- Ten-stud holed beam for a construction kit, one stud wide. Each toy uses two, 40,000 a year: one as a swinging bat, one fixed as a mounting rail.
- Datum: middle of the underside.
- Kit system: 8 mm pitch, 9.6 mm brick height, studs 4.88 mm across and 1.8 mm high, above and below.
- Cross holes lie midway between studs, 5.8 mm above the underside, for pins with a 4.85 mm shank. A pin's 6 mm collar, 1.7 mm wide, sits half in each of two joined beams. Its sprung lips, 5.5 mm across, open 7.3 mm from the collar's middle.
- As a bat, it sits on three studs at one end, 8, 16 and 24 mm from the pivot. A hand may push its tip sideways with 6.4 N.
- Pressed on and pulled off by children, indoors.

The beam must grip studs again and again and keep its size, which suits ABS. It is injection moulded, with two slides that meet in the middle of the nine cross holes.

Without its studs it measures 79.8 x 7.8 x 9.6 mm, which leaves 0.1 mm of play a face to its neighbours. Side walls of 1.5 mm and 3.2 mm posts grip the studs below. The roof is 1.2 mm.

Each 4.9 mm hole runs through a 6.8 mm barrel, whose underside stays 2.4 mm up, clear of the 1.8 mm studs. Counterbores of 6.2 x 0.8 mm lie on both faces: one takes half the pin's collar, the other gives its lips room to open.

As a bat, the beam is weakest at the first hole past the studs. There 6.4 N x 56 mm gives about 10 MPa, which ABS bears easily.

The part in CadQuery (millimetres):

```python
"""Beam 1x10."""

import math
import cadquery as cq

DRAFT = 0.5
PITCH = 8
BRICK_H = 9.6
PLAY = 0.2
STUD_D, STUD_H, STUD_BORE, LEAD_IN = 4.88, 1.8, 2.8, 0.2
BRICK_WALL = 1.5
BRICK_ROOF = 1.2
POST_D = 3.2
HOLE_D, HOLE_Z, CBORE_D, CBORE_H, BARREL_D = 4.9, 5.8, 6.2, 0.8, 6.8


def span(studs):
    return studs * PITCH - PLAY


def row(n):
    return [(i - (n - 1) / 2) * PITCH for i in range(n)]


def beam_hole():
    """A hole right through the beam, with a counterbore and lead-in on each side."""
    r, lead_r, cbore_r = HOLE_D / 2, HOLE_D / 2 + 0.18, CBORE_D / 2
    face = span(1) / 2
    floor = face - CBORE_H
    lead = floor - (lead_r - r) / math.tan(math.radians(30))
    half = [(r, lead), (lead_r, floor), (cbore_r, floor), (cbore_r, face), (0, face)]
    return (
        cq.Workplane("XY", origin=(0, 0, HOLE_Z))
        .polyline([(x, -y) for x, y in reversed(half)] + half)
        .close()
        .revolve(360, (0, 0), (0, 1))
    )


n = 10

ceiling = BRICK_H - BRICK_ROOF
part = cq.Workplane("XY").rect(span(n), span(1)).extrude(BRICK_H, taper=DRAFT)

# The underside of a brick: each stud is gripped between the walls and the posts.
pocket = (
    cq.Workplane("XY")
    .rect(span(n) - 2 * BRICK_WALL, span(1) - 2 * BRICK_WALL)
    .extrude(ceiling, taper=DRAFT)
)
posts = (
    cq.Workplane("XY")
    .pushPoints([(x, 0) for x in row(n - 1)])
    .circle(POST_D / 2)
    .extrude(ceiling, taper=-DRAFT)
)
part = part.cut(pocket).union(posts)

barrel = (
    cq.Workplane("XZ")
    .moveTo(-BARREL_D / 2, ceiling)
    .lineTo(-BARREL_D / 2, HOLE_Z)
    .threePointArc((0, HOLE_Z - BARREL_D / 2), (BARREL_D / 2, HOLE_Z))
    .lineTo(BARREL_D / 2, ceiling)
    .close()
    .extrude(span(1) / 2 - BRICK_WALL / 2, both=True)
)
hole = beam_hole()
for x in row(n - 1):
    part = part.union(barrel.translate((x, 0, 0))).cut(hole.translate((x, 0, 0)))

stud = (
    cq.Workplane("XY", origin=(0, 0, BRICK_H))
    .circle(STUD_D / 2)
    .extrude(STUD_H)
    .faces(">Z")
    .edges()
    .chamfer(LEAD_IN)
    .faces(">Z")
    .workplane(centerOption="CenterOfMass")
    .hole(STUD_BORE)
)
for x in row(n):
    part = part.union(stud.translate((x, 0, 0)))

result = part
```
